A 10 kg battery, 160 mm wide, slides into a robot's chassis until it meets a lip, and the lid that closes the bay has to keep it there without rattling. Between the pack's end face and a metal tab on the lid lies a gap of 7 mm, give or take the scatter of bent sheet. The tab is 124 mm wide and offers a flat strip from 9 to 33 mm above the pack's base; plugs and a handle occupy the end face higher up. Hard braking, at about 3 m/s², throws the pack against this spot with 30 N. Fill the gap with something that stays on the lid when it is taken off; 50 a year.

A strip of foam does this without a spring or a screw. It is 10 mm thick and is squeezed to 7, so it still presses on the pack when the sheet parts come out a millimetre or two apart.

At 110 x 22 mm it covers most of the tab's flat strip and stays below the plugs. Braking pulls the pack off the lip unless the squeezed foam already presses with those 30 N, which is 12 kPa over 2,420 mm²; the foam's grade has to be chosen stiff enough to give that even in a gap of 9 mm, where it is squeezed by only 1 mm, and tested there.

The strip is cut by laser from sheet, with 2 mm corner radii so that the corners don't peel, and glued to the tab.

The model, in FreeCAD:

```python
"""Battery pad, unsqueezed and lying flat: x runs across the pack, and z from the glued face towards the pack. The origin is the middle of the glued face."""

import FreeCAD as App
import Part
from FreeCAD import Vector

PAD = (110, 22, 10)


def block(x0, x1, y0, y1, z0, z1, r=0):
    """A block between two corners, with its upright edges rounded."""
    box = Part.makeBox(x1 - x0, y1 - y0, z1 - z0, Vector(x0, y0, z0))
    if not r:
        return box
    upright = [e for e in box.Edges if e.BoundBox.ZLength > (z1 - z0) / 2]
    return box.makeFillet(r, upright)


def pad(size, centre, z0, z1, r=0):
    return block(centre[0] - size[0] / 2, centre[0] + size[0] / 2, centre[1] - size[1] / 2, centre[1] + size[1] / 2, z0, z1, r)


foam = pad(PAD[:2], (0, 0), 0, PAD[2], 2)

result = foam
Part.show(result)
```
